This pin holds a centrifuge rotor on its motor shaft and its cover on the rotor. Heights are from the floor of the rotor's pocket.

- Pocket: 20 mm across, above a 12 mm bore. A circlip with a 16 mm opening closes it 3.1 mm up, and the pin must stay captive under it.
- Shaft: an M6 nose reaches 6 mm up. Users tighten to 3 N m with a 5 mm hexagon driver from above. Unscrewing must lift the rotor off its cone.
- Cover: it slides on the pin with an 11.2 mm bore, which lies from 6.8 to 12 mm when closed.
- Catch: a sprung plate 4 mm thick on top of the cover. Its edge rests 3.9 mm from the axis and can be pushed out to 6.1 mm. Pressing the cover down must do that; the catch then springs back and holds about 75 N.

It meets 70% ethanol and 121 °C steam. We need 4,000 a year.

One turned pin does three jobs: it clamps the rotor, pulls it off and latches the cover. Stainless 303 cuts freely and, passivated, stands ethanol and steam. The hexagon is broached.

The collar, 19 mm across and 3 mm thick, bears on the pocket's floor. It has 0.1 to 0.2 mm of play under the circlip, so unscrewing pushes the circlip, and the rotor with it, upward.

The 11 mm shank guides the cover with 0.1 mm a side. Above it a 7.6 mm neck, 4.3 mm long, takes the 4 mm catch, which reaches 1.6 mm under the head. The head tapers to 7.6 mm at its tip. That is just inside the resting catch's edge, so the cone pushes the catch aside.

The 6 mm deep socket ends inside the neck, the weakest section. At 3 N m it sees 3,000 × 3.8 / 249 = 46 MPa in shear. The bore runs right through, so steam and rinse water can pass when the rotor is off.

The part in OpenSCAD (millimetres):

```openscad
// Locking pin.

$fn = 96;

SOCKET_AF = 5.06;
SOCKET_DEPTH = 6;
POCKET_Z = 2.7;
COVER_Z = 12.7;
COVER_T = 2;
CATCH_Z = COVER_Z + COVER_T;
CATCH_T = 4;
PIN_D = 11;
PIN_NECK = 7.6;
PIN_COLLAR = 19;
PIN_L = 20.5;
PIN_TAP = 11;
PIN_COLLAR_T = 3;
PIN_WAIST = 11.7;
PIN_HEAD = CATCH_Z + CATCH_T - POCKET_Z;
PIN_LAND = 0.8;
eps = 0.01;

module pin() {
    r = PIN_D / 2;
    neck = PIN_NECK / 2;
    difference() {
        rotate_extrude()
            polygon([
                [3, 0], [PIN_COLLAR / 2, 0], [PIN_COLLAR / 2, PIN_COLLAR_T],
                [r, PIN_COLLAR_T], [r, PIN_WAIST],
                [neck, PIN_WAIST], [neck, PIN_HEAD],
                [r, PIN_HEAD], [r, PIN_HEAD + PIN_LAND], [neck, PIN_L],
                [2.5, PIN_L], [2.5, PIN_TAP], [3, PIN_TAP]
            ]);
        // for a 5 mm hexagon key
        translate([0, 0, PIN_L - SOCKET_DEPTH])
            cylinder(h = SOCKET_DEPTH + eps, r = SOCKET_AF / 2 / cos(30), $fn = 6);
    }
}

pin();
```
